A tracked post driver carries its body on two long members that lie lengthwise on the undercarriage. This is the one on the near side.

Datum: machine's middle, x along the tracks, y toward the far side, z from the ground.
- Rests on two 120 mm wide cross members at x = ±330, tops at z = 285, and is welded to them.
- Carries a steel floor, underside at z = 465, with M16 bolts at y = -210 and x = -850, -250, 200 and 850. The nuts must be reached from below.
- At each end a 20 mm lashing plate is welded to its outer side, y = -250, over 140 × 130 mm. Its eye lies at x = ±945, z = 230, and takes a 22 kN chain pull, at worst straight down.
- A flat tie, 100 mm high, joins each end at x = ±950 to the opposite member.
- Mud and stones; painted with its weldment.
- 25 a year.

The height is given, 180 mm between cross members and floor, and so is the length, 1,900 mm between the ties. I need a flat outer face for the lashing plates and a flange under the floor whose nuts a spanner can reach. A closed tube would hide the nuts. A channel with its back outward gives both, so I saw it from S355 channel, 180 × 70 × 8. That rolled section, UPN 180, has flanges of 11 mm that taper by 8% inside. On that slope the nuts would bend their bolts, so each bears on a taper washer for channels, DIN 434. The 10 mm floor, 10.6 mm of flange, about 5 mm of washer and a 19 mm lock nut come to about 45 mm, so a 45 mm bolt would end flush with its nut. I ask the floor's designer for M16 × 50 bolts here, and for the four washers.

The chain decides the strength. 22 kN at x = 945 acts 555 mm beyond the cross member's edge: 12.2 kN m. UPN 180 has a section modulus of 150,000 mm³, and about 125,000 mm³ where a bolt hole cuts its upper flange between the cross members. Even there that is 98 MPa, well below the 355 MPa yield.

Four 17.5 mm holes go through the upper flange only, 40 mm from the back. The lower flange stays whole for its welds to the cross members.

CAD program (OpenSCAD, mm):

```openscad
/*
Near bearer. UPN 180 channel under the floor, its rolled roots and toes drawn square.

Drawn along Z from its left end, which lies at x = -950 on the machine. X points down from mid-height, z = 375,
and Y toward the far side from the back, y = -250.
*/

$fn = 96;

BEARER_Y = 250;
BEARER_H = 180;
BEARER_W = 70;
BEARER_L = 1900;
BEARER_WEB = 8;
BEARER_FLANGE = 11;
BEARER_TAPER = 0.08;  // the nuts bear on DIN 434 taper washers
FLOOR_BOLT_XS = [-850, -250, 200, 850];
FLOOR_BOLT_Y = 210;
CLEAR_M16 = 17.5;
side = -1;
eps = 0.01;

// Rolled channel along Z, its back on the XZ plane and its flanges toward +Y; their thickness is measured at half their width.
module channel(w, h, web, flange, taper, length) {
    root = w / 2 - flange - taper * (h / 2 - web);
    mouth = w / 2 - flange - taper * (h / 2 - (h + web));
    linear_extrude(length)
        difference() {
            translate([-w / 2, 0]) square([w, h]);
            polygon([[-root, web], [root, web], [mouth, h + web], [-mouth, h + web]]);
        }
}

difference() {
    channel(BEARER_H, BEARER_W, BEARER_WEB, BEARER_FLANGE, BEARER_TAPER, BEARER_L);
    for (x = FLOOR_BOLT_XS)
        translate([side * BEARER_H / 2, BEARER_Y - FLOOR_BOLT_Y, x + BEARER_L / 2])
            rotate([0, side * 90, 0])
                translate([0, 0, -2 * BEARER_FLANGE])
                    cylinder(d = CLEAR_M16, h = 2 * BEARER_FLANGE + eps);
}
```
